A gripper lifts separator sheets with a suction cup on its back. This part holds the cup's plate away from the gripper's upright.
- Datum: the upright's rear face, 38.1 mm behind the wrist axis.
- Upright: 76.2 mm wide, with T-slots 38.1 mm apart. Four M6 nuts sit in them on a 38.1 mm square.
- Cup plate: 84 mm square. Four long M6 screws on the same square clamp it through this part to those nuts. A Ø34.2 x 2.5 mm spigot on the plate enters this part's end and centres it.
- An 8 mm wide key at the lower side, 19.05 mm off centre, reaches 6.6 mm in from the upright.
- Plate and cup together are 22.5 mm deep. The cup's lip must be at least 115 mm and at most 130 mm behind the wrist axis.
- Load: 15 N from the sheet.
- 50 a year.

Everything round this piece sits on a 38.1 mm square, and stock 76.2 mm T-slot profile already has that pattern. Its four 6.8 mm cores let M6 screws pass from end to end, so there are no holes to drill. Between the cores the hollow just admits a Ø34.5 circle, which centres the Ø34.2 spigot. The 8.1 mm slot takes the key.

So the part is a plain length of 6063 profile, sawn and faced square. A milled block or a welded tube would need all those features made.

Only the length is left to choose. The lip must be 115 to 130 mm from the axis. Less 38.1 for the upright and 22.5 for plate and cup, that allows 54.4 to 69.4 mm. I take 61, which puts the lip at 121.6. The load of 15 N is nothing for this section.

The part in FreeCAD (millimetres):

```python
"""Beam."""

import FreeCAD as App
import Part
from FreeCAD import Vector


def corners(x, y):
    return [(x, y), (-x, y), (-x, -y), (x, -y)]


PIPE = 9.73
PIPE_CORE = 8.8
CORE = {2: 1.6, 2.5: 2.05, 3: 2.5, 4: 3.3, 5: 4.2, 6: 5, 8: 6.8, PIPE: PIPE_CORE}
PROFILE, SLOT_PITCH, PROFILE_R = 76.2, 38.1, 2  # the stock 3 x 3 inch bar of the 15 series
SLOT_W, SLOT_LIP, SLOT_DEEP = 8.1, 4.5, 12.2
SLOT_ROOM, SLOT_KNEE, SLOT_FLOOR = 16, 8, 8.4
PROFILE_WALL, CORE_BLOCK, CORNER_VOID = 2.2, 13.7, 6.8
HALF, SLOT_AT = PROFILE / 2, SLOT_PITCH / 2
CORES = corners(SLOT_AT, SLOT_AT)
BEAM_L = 61
Z = Vector(0, 0, 1)


def polygon(points):
    points = [Vector(x, y, 0) for x, y in points]
    return Part.Face(Part.makePolygon(points + points[:1]))


def rounded_rectangle(size, radius, x=0, y=0):
    inset = size / 2 - radius
    arcs = [
        Part.makeCircle(radius, Vector(x + cx, y + cy, 0), Z, 90 * i, 90 * i + 90)
        for i, (cx, cy) in enumerate(corners(inset, inset))
    ]
    edges = []
    for i, arc in enumerate(arcs):
        edges.append(Part.makeLine(arcs[i - 1].Vertexes[-1].Point, arc.Vertexes[0].Point))
        edges.append(arc)
    return Part.Face(Part.Wire(edges))


def profile_section():
    groove = [(0, SLOT_W / 2), (-SLOT_LIP, SLOT_W / 2), (-SLOT_LIP, SLOT_ROOM / 2), (-SLOT_KNEE, SLOT_ROOM / 2), (-SLOT_DEEP, SLOT_FLOOR / 2)]
    arm, block = SLOT_AT - SLOT_ROOM / 2 - PROFILE_WALL, SLOT_AT - CORE_BLOCK / 2
    hollow = [(HALF - PROFILE_WALL, arm), (HALF - SLOT_KNEE - 0.8, arm), (HALF - SLOT_DEEP - 1.5, block), (block, block)]

    slot = polygon(groove + [(x, -y) for x, y in reversed(groove)])
    voids = []
    for angle in (0, 90, 180, 270):
        for y in (SLOT_AT, -SLOT_AT):
            voids.append(slot.translated(Vector(HALF, y, 0)).rotated(Vector(), Z, angle))

    # the cross-shaped hollow, one quadrant after another
    quadrant = hollow + [(y, x) for x, y in reversed(hollow[:-1])]
    cross = []
    for _ in range(4):
        cross += quadrant
        quadrant = [(-y, x) for x, y in quadrant]
    voids.append(polygon(cross))

    for x, y in corners(*[HALF - PROFILE_WALL - CORNER_VOID / 2] * 2):
        voids.append(rounded_rectangle(CORNER_VOID, 1, x, y))
    for x, y in CORES:
        voids.append(Part.Face(Part.Wire(Part.makeCircle(CORE[8] / 2, Vector(x, y, 0)))))

    return rounded_rectangle(PROFILE, PROFILE_R).cut(voids).Faces[0]


beam = profile_section().extrude(Vector(0, 0, BEAM_L))

result = beam
Part.show(result)
```
